- Keeps dropped screws off the rails and belt of a linear axis while its carriage runs underneath.
- Datum: the bed's top face at mid-length; x along the travel, front at −x.
- Rests on two end blocks, tops at z 46, with M4 threads at x ±473, y ±41.
- Carriage: a plate with its top at z 34, running to x ±412. Its uprights have inner faces at y ±80 and carry a table whose underside is at z 56.
- The machine's deck lies at z 20. The front end faces the operator and must be closed.
- A stiffening channel, 80 wide and 840 long, will be welded along the middle underneath; with it, a hand's 100 N must not press the cover onto the carriage.
- It must come off with the table in place.
- 240 needed a year.

The table stays on, so the cover has to leave endways. I fold a shallow channel from 2 mm steel, 150 wide and 984 long, and close only its front end. With the table run back, the front is lifted and the cover drawn out forward.

Its width leaves 5 to the uprights on each side. The top is at z 48, 8 under the table, which clears the button-head screws. The side lips are 12 deep and end at z 36, 2 above the carriage's plate, so a screw that falls from above has no straight way in. At the front an apron reaches down to z 21, 1 above the deck, with its lower corners rounded to 8.

Four 4.5 holes meet the end blocks. The sheet is laser-cut, its edges brushed while flat, then bent. Powder coating waits until the stiffening channel is welded in.

CAD program (FreeCAD, mm):

```python
"""Y cover. Only its front has an apron: with the table run back, it is lifted there and drawn out forward. Here z = 0 is the cover's top face, 48 above the bed's."""

import FreeCAD as App
import Part
from FreeCAD import Vector


def grid(us, vs):
    return [(u, v) for u in us for v in vs]


def both(size, middle=0):
    return (middle - size, middle + size)


CLEAR = {3: 3.4, 4: 4.5, 5: 5.5, 6: 6.6, 8: 9, 10: 11, 12: 12.5}
EDGE_BREAK = 0.3  # on cut edges that a hand meets: brushed on, since the cover is too large to tumble
COVER_LIP = 12
COVER_SCREW_S = 10
COVER_SCREW_T = 41
COVER_T = 2
Y_AXIS = dict(half=496, width=130, rail=870, motor=440, end=463, stroke=720, window=(240, 205), floor=3)
Y_COVER_W = 150
Y_COVER_HALF = 492
Y_COVER_END = 27


def round_edges(shape, radius, centres):
    """Fillets the edges that have their middle at these points."""
    edges = [e for e in shape.Edges if any(e.CenterOfMass.distanceToPoint(c) < 0.001 for c in centres)]
    return shape.makeFillet(radius, edges)


def break_edges(sheet, size, t):
    """Chamfers the cut edges of both faces."""

    def across(edge):
        return abs(edge.Length - t) < 0.001

    def is_cut(face):
        return any(across(e) for e in face.Edges) and face.Area < t * face.OuterWire.Length

    edges = [e for f in sheet.Faces if is_cut(f) for e in f.Edges if not across(e)]
    return sheet.makeChamfer(size, edges)


def cover_screws(axis):
    return grid(both(axis["end"] + COVER_SCREW_S), both(COVER_SCREW_T))


corner = 2 * COVER_T + 0.5
half = Y_COVER_W / 2 - corner

# Top with the two side lips
length = 2 * Y_COVER_HALF - corner
start = Y_COVER_HALF - length
middle = start + length / 2
side = Y_COVER_W / 2
outer = Part.makeBox(length, 2 * side, COVER_LIP, Vector(start, -side, -COVER_LIP))
outer = round_edges(outer, 2 * COVER_T, [Vector(middle, y, 0) for y in both(side)])
side -= COVER_T
inner = Part.makeBox(length, 2 * side, COVER_LIP - COVER_T, Vector(start, -side, -COVER_LIP))
inner = round_edges(inner, COVER_T, [Vector(middle, y, -COVER_T) for y in both(side)])
cover = outer.cut(inner)

# Front bend with the apron
front = -Y_COVER_HALF
outer = Part.makeBox(Y_COVER_HALF, 2 * half, Y_COVER_END, Vector(front, -half, -Y_COVER_END))
outer = round_edges(outer, 2 * COVER_T, [Vector(front, 0, 0)])
inner = Part.makeBox(Y_COVER_HALF - COVER_T, 2 * half, Y_COVER_END - COVER_T,
                     Vector(front + COVER_T, -half, -Y_COVER_END))
inner = round_edges(inner, COVER_T, [Vector(front + COVER_T, 0, -COVER_T)])
apron = outer.cut(inner)
apron = round_edges(apron, 8, [Vector(front + COVER_T / 2, y, -Y_COVER_END) for y in both(half)])

cover = cover.fuse(apron).removeSplitter()
cover = break_edges(cover, EDGE_BREAK, COVER_T)
holes = [Part.makeCylinder(CLEAR[4] / 2, COVER_T, Vector(x, y, -COVER_T)) for x, y in cover_screws(Y_AXIS)]
cover = cover.cut(holes)

result = cover
Part.show(result)
```
